This link tilts the hand of a toy robot arm: a small water cylinder, carried in the link, pulls on a pin of the hand.

The hand's pin is the datum: x toward the cylinder, z up. It is 3.4 mm in diameter, between faces 8.3 mm apart. The barrel lies on the x axis with its mouth at 75.5. It is 10 mm in diameter, with a flange 13 × 1.5 mm at the mouth. A clamp 18.4 mm wide closes over it from above; its four catches lie at x 81 and 92, z 0.3 to 2.2, and stand out 0.6.

The rod, 4.8 wide and 5.4 high, needs side guidance at the mouth. It ends on a fixed horn whose pin moves from x 69.3 to 23.1. The horn's head has 3.8 mm radius there. At the near end it also fills the space down to (8, 0.4) and (3, −5.6), and is up to 13 mm wide.

The pull is up to 53 N. Make 100,000 a year.

The horn comes right up to the hand's pin, so a straight link would hit it. The link therefore arches over the horn: its underside rises to 6.6 mm, and 1.8 mm or more stays free. Further back two rails, 22 mm across outside, straddle the horn. The cradle begins at x 73.9, 0.8 mm beyond the horn's head at the far end.

The arch pays for its height in bending. At x 19 the arch is a channel 8 mm wide and about 6.4 mm deep. At 53 N the pull passes about 10.4 mm below the middle of that section, which gives some 23 MPa, the direct pull included. At the bend by (9, 5) the channel is only 5.3 mm deep, square across; there the pull passes 8 mm below its middle and gives some 25 MPa. ABS yields at about 40 MPa and would take that in a smooth bend. But the underside's corner at (9, 5) is drawn sharp, on the side in tension. There the stress may rise by half or more, to near yield, and repeated pulls can start a crack. The corner must get a 4 mm radius, as (9, 5, 4) in `LINK_UNDERSIDE`. That fills in only about 0.25 mm, and the 1.8 mm over the horn stays free.

The tail is 8 mm wide, with a 3.6 mm eye. The cradle holds the barrel's flange in a groove. A notch before it leaves the rod 0.2 mm each side and keeps it in line. Four windows take the clamp's catches.

The mould parts along the underside, and its core rises under the arch. Slides draw eye and windows.

The part in FreeCAD (millimetres):

```python
"""Pitch link. From the hand's pin back along x to the barrel's cradle; z up."""

import FreeCAD as App
import Part
from FreeCAD import Vector
from math import atan2, copysign, cos, degrees, pi, radians, sin, sqrt, tan

DRAFT, FINE = tan(radians(1)), tan(radians(0.6))  # walls; ribs, bosses and deep cores
WALL = 1.6
PLAY = 0.2  # on the diameter of a running fit
SIDES = (1, -1)
BARREL_WALL = 1.25
PITCH_BORE = 7.5
PITCH_ROD_WIDTH = 5.4
PITCH_ROD_THICK = 4.8
LOBE_PIN = 3.4
LINK_HALF = 11
LINK_TAIL = 4
LINK_END = 97
LINK_LOW = -4.5
PITCH_MOUTH = 75.5
LINK_CATCHES = (81, 92)


def ring(x, y, r):
    """A node of an outline that wraps round a circle; a plain node is a corner (x, y) or (x, y, fillet)."""
    return (x, y, r, "ring")


def rect(x0, y0, x1, y1, r=0):
    return [(x0, y0, r), (x1, y0, r), (x1, y1, r), (x0, y1, r)]


def flipped(nodes):
    return [(n[0], -n[1], *n[2:]) for n in nodes]


def both(nodes):
    """Half an outline, and its image about the x axis."""
    return nodes + flipped(nodes)[::-1]


def outline(nodes, z=0, inset=0):
    """The lines and arcs through the nodes at height z, moved inward by inset."""
    if sum(a[0] * b[1] - b[0] * a[1] for a, b in zip(nodes, nodes[1:] + nodes[:1])) < 0:
        nodes = nodes[::-1]
    at = [complex(*n[:2]) for n in nodes]
    wrap = [n[2] if len(n) == 4 else 0 for n in nodes]
    ways = []
    for a, b, ra, rb in zip(at, at[1:] + at[:1], wrap, wrap[1:] + wrap[:1]):
        lean = (ra - rb) / abs(b - a)
        ways.append((b - a) / abs(b - a) * complex(sqrt(1 - lean * lean), lean))
    corners = []
    for n, p, r, u, v in zip(nodes, at, wrap, ways[-1:] + ways, ways):
        turn = atan2((v / u).imag, (v / u).real)
        if r:
            turn, centre, r = turn % (2 * pi), p, r - inset
        else:
            if n[2:] and n[2] and abs(turn) > 0.01:
                r = copysign(max(n[2] - copysign(1, turn) * inset, 0.1), turn)
            centre = p + u * complex(-tan(turn / 2), 1) * (r + inset)
        points = []
        for k in (0, 0.5, 1) if r else (0,):
            q = centre - 1j * r * u * complex(cos(turn * k), sin(turn * k))
            points.append(Vector(q.real, q.imag, z))
        corners.append(points)
    edges = []
    for c, after in zip(corners, corners[1:] + corners[:1]):
        if len(c) == 3:
            edges.append(Part.Arc(*c).toShape())
        edges.append(Part.makeLine(c[-1], after[0]))
    return edges


def flank(a, b):
    """The plane or cone between two edges."""
    a0, a1 = a.valueAt(a.FirstParameter), a.valueAt(a.LastParameter)
    b0, b1 = b.valueAt(b.FirstParameter), b.valueAt(b.LastParameter)
    if isinstance(a.Curve, Part.Circle):
        return Part.makeLine(a0, b0).revolve(a.Curve.Center, Vector(0, 0, 1), degrees(a.Length / a.Curve.Radius))
    return Part.Face(Part.makePolygon([a0, a1, b1, b0, a0]))


def lofted(nodes, levels):
    """A solid through the outline at each (z, inset)."""
    rims = [outline(nodes, z, inset) for z, inset in levels]
    faces = [flank(a, b) for low, high in zip(rims, rims[1:]) for a, b in zip(low, high)]
    ends = [Part.Face(Part.Wire(rim)) for rim in (rims[0], rims[-1])]
    return Part.Solid(Part.Shell(faces + ends))


def drafted(nodes, z0, z1, edge=0, inset=0, slope=DRAFT):
    """The outline at z0, narrowing toward z1, where its edge is chamfered."""
    far = inset + slope * (abs(z1 - z0) - edge)
    return lofted(nodes, [(z0, inset), *([(z1 - copysign(edge, z1 - z0), far)] if edge else []), (z1, far + edge)])


def along(nodes, half):
    """The outline, drawn in x and z, pushed without draft by half to each side along y."""
    solid = Part.Face(Part.Wire(outline(nodes, -half))).extrude(Vector(0, 0, 2 * half))
    solid.rotate(Vector(0, 0, 0), Vector(1, 0, 0), 90)
    return solid


LINK_UNDERSIDE = [(4.2, -0.6), (9, 5), (18, 6.6), (28, 6.6), (42, LINK_LOW)]  # the arch clears the horn at the end of the stroke
ROD_GUIDE = rect(PITCH_MOUTH - 2.5, -PITCH_ROD_THICK / 2 - 0.2, PITCH_MOUTH + 0.5, PITCH_ROD_THICK / 2 + 0.2)  # a notch in the link, and one in the clamp

plan = both([(19, 5), (25, LINK_HALF, 3), (LINK_END, LINK_HALF)])
rails = [*LINK_UNDERSIDE[2:], (LINK_END, LINK_LOW), (LINK_END, 4.2), (46, 4.2, 6), (27.5, 14.2, 6), (18, 13.2)]
tail = [ring(0, 0, 4), *LINK_UNDERSIDE[:3], (22, LINK_UNDERSIDE[2][1]), (22, 13.4), (9, 11.4, 10)]
r = PITCH_BORE / 2 + BARREL_WALL

link = drafted(plan, LINK_LOW, 15).common(along(rails, 15))
link = link.fuse(drafted(rect(-6, -LINK_TAIL, 24, LINK_TAIL), LINK_LOW, 14, slope=FINE).common(along(tail, 15)))
link = link.fuse(drafted(rect(PITCH_MOUTH - 1.6, -8.4, LINK_END, 8.4), LINK_LOW, -8.2, 1))
link = link.removeSplitter()

# hollows; a drafted one has its mouth at the first height and its floor at the second
hollows = [
    drafted(both([(20.6, 4.4), (25.8, LINK_HALF - WALL, 2), (PITCH_MOUTH - 1.6, LINK_HALF - WALL)]), LINK_LOW, 14).common(
        along([(18, -5), (80, -5), (80, 2.4), (45.6, 2.6, 7), (27.3, 12.6, 4.5), (18, 11.6)], 15)),
    drafted(rect(5, 1.5 - LINK_TAIL, 22, LINK_TAIL - 1.5), LINK_LOW, 14).common(
        along([(4, -5), (23, -5), (23, 11.8), (9.6, 9.7, 8), (4, 3.8)], 15)),
    drafted(rect(39, -7.6, PITCH_MOUTH - 1.8, 7.6, 1), 14, 0),
    drafted(rect(PITCH_MOUTH - 3, WALL - LINK_HALF, LINK_END + 1, LINK_HALF - WALL), 5, 0),
    drafted(rect(PITCH_MOUTH, -7.1, PITCH_MOUTH + 1.6, 7.1), 0, -6.7, inset=-0.06, slope=FINE),
    drafted(rect(PITCH_MOUTH + 3, -6.6, LINK_END - 1.6, 6.6), 0, -6.7, 0.6),
    Part.makeCylinder(r + 0.05, LINK_END - PITCH_MOUTH, Vector(PITCH_MOUTH + 1, 0, 0), Vector(1, 0, 0)),
    drafted(ROD_GUIDE, 0, -(PITCH_ROD_WIDTH + PLAY) / 2),
    drafted([ring(20.5, 0, 1.8), ring(25, 0, 1.8)], 15, 12).cut(along([(17, 0), (28, 0), (28, 13.8), (17, 12.7)], 5)),  # the oval on the arch
    Part.makeCylinder((LOBE_PIN + PLAY) / 2, 10, Vector(0, -5, 0), Vector(0, 1, 0)),
]
for side in SIDES:
    hollows.append(drafted(rect(PITCH_MOUTH - 3.2, side * (LINK_HALF - 0.5), PITCH_MOUTH - 2.4, side * (LINK_HALF + 1)), 5, LINK_LOW, slope=FINE))  # the seam before the cradle
    for x in LINK_CATCHES:
        y = min(side * (LINK_HALF - 2), side * (LINK_HALF + 1))
        hollows.append(Part.makeBox(2.8, 3, 2.1, Vector(x - 1.4, y, 0.2)))

for hollow in hollows:
    link = link.cut(hollow)

result = link.removeSplitter()
Part.show(result)
```
